- Carries torque from a slip clutch on a conveyor motor to a coupling on the reducer.
- Datum: bottom of the clutch's socket. Socket from 0 to 70 mm; the coupling's socket runs from 320 to 390 mm.
- Both sockets are bored to suit this piece, up to 50 mm. Their hubs are 90 mm across.
- Each hub is fixed by one 12 mm spring pin straight through, at 40 and 355 mm, both in the same plane.
- 1,470 rpm; the clutch slips at 170 N m. Frequent starts under load.
- Under covers, but damp and dusty.
- 30 a year.

Nothing here calls for shoulders or journals, so the shaft is a length of 42CrMo4 round bar, sawn to 390 mm, cross-drilled and blackened. It reaches the bottom of both sockets.

I use 41.275 mm bar at its stock size and have the sockets bored to it. Twisting alone would allow far less: 16 × 170,000 / (π × 41.275³) = 12 MPa. The pins decide. A cross pin presses on its hole with up to 6 × 170,000 / (12 × 41.275²) = 50 MPa; in a 25 mm shaft that would be 136 MPa, and the holes would wear loose with the starts.

Two 12 mm holes go through at 40 and 355 mm. They lie in one plane, so both are drilled without turning the bar. Each has at least 29 mm of steel to the end of the shaft.

The model, in OpenSCAD:

```openscad
// Drive shaft. z runs from the face of the motor's flange; the bottom of the
// clutch's socket, the brief's datum, lies at z = 195.

$fn = 96;

TAIL_DROP = 14;
HEAD_SHAFT = [2765, -TAIL_DROP];
TAIL_MOTOR_U = 1790;
SHAFT_BAR = 41.275;
COUPLING_LONG = 320;

REDUCER_U = HEAD_SHAFT[0] - TAIL_MOTOR_U;
COUPLING_AT = REDUCER_U - 140 - COUPLING_LONG;
SHAFT_PINS = [235, COUPLING_AT + 35];

module rod(d, z0, z1) {
    translate([0, 0, z0])
        cylinder(d = d, h = z1 - z0);
}

module cross_hole(z) {
    translate([0, 0, z])
        rotate([90, 0, 0])
            rod(12, -60, 60);
}

module drive_shaft() {
    difference() {
        rod(SHAFT_BAR, 195, COUPLING_AT + 70);
        for (z = SHAFT_PINS)
            cross_hole(z);
    }
}

drive_shaft();
```
